This is the arm of a quadcopter: it carries a motor at one end and is held in the body at the other. Distances are in mm along the arm from its inner end.

Four split clamps, each 6 wide, grip it at 19, 59, 253 and 309. Tightened, their saddles, of 10 mm radius, measure 19.9 from crown to crown and should squeeze the arm by 0.1. Two screws draw each clamp together with about 830 N apiece. A slit of 0.5 stays open between its halves, so the arm takes the whole pull. The first two clamps belong to the body. At 59 and 253 an M3 screw comes down from above to set the arm's length and angle; its tip stops 7.5 above the arm's axis. The motor lifts with 25 N at 281.

Three sleeved motor leads must run protected from the outer end to the body. Receiver aerials are taped along the arm and must not be screened. Nothing may reach past −5 or 320. Quantity: 4,000 a year.

A round tube suits the saddles, protects the leads in its bore and is light for its stiffness. The tips of the two M3 screws stand 1.5 mm into the bore, so the leads need their sleeves all the way through. The aerials call for phenolic laminate. The clamps fix the outside at 20 mm, ground within 0.05, because the squeeze is only 0.1.

With a 1 mm wall, the 25 N acts 222 mm from the clamp at 59 and makes 5.55 N m. The key hole there leaves about 2,410 mm⁴, so the nominal stress is 24 MPa. Stiffness is the weak side: at 7 GPa the motor rises 5.7 mm. The clamps also load the thin wall heavily, so their grip needs a test.

The key holes are 3.05 mm and pierce only the upper wall, which thrust compresses. The lower wall stays whole. Both are drilled in one clamping, so they line up. The tube is 312 mm long, which puts each hole 59 mm from its own end, and it fits either way round. The ends are chamfered 0.3 mm for the leads.

The model, in CadQuery:

```python
"""Arm tube. Along +x from its inner end."""

import cadquery as cq

MOTOR_RADIUS = 355
ROOT_CLAMPS = (93, 133)  # from the centre, along the arm; the outer one has the key screw
MOTOR_CLAMPS = (-28, 28)  # from the motor axis, along the arm; the inner one has the key screw
TUBE_D = 20  # ground stock, within 0.05
TUBE_WALL = 1
TUBE_CHAMFER = 0.3  # eases the ends for the motor leads
KEY_HOLE = 3.05
CLAMP_T = 6
KEY_INSET = MOTOR_CLAMPS[1] - MOTOR_CLAMPS[0] + CLAMP_T / 2  # from either end of the tube, which ends flush with the outer motor clamp
TUBE_START = ROOT_CLAMPS[1] - KEY_INSET
TUBE_L = MOTOR_RADIUS + MOTOR_CLAMPS[0] + KEY_INSET - TUBE_START
KEY_HOLES = (KEY_INSET, TUBE_L - KEY_INSET)

tube = (
    cq.Workplane("YZ")
    .circle(TUBE_D / 2)
    .circle(TUBE_D / 2 - TUBE_WALL)
    .extrude(TUBE_L)
    .edges("%CIRCLE")
    .chamfer(TUBE_CHAMFER)
    .copyWorkplane(cq.Workplane("XY", origin=(0, 0, TUBE_D / 2)))
    .pushPoints([(x, 0) for x in KEY_HOLES])
    .hole(KEY_HOLE, 2 * TUBE_WALL)
)

result = tube
```
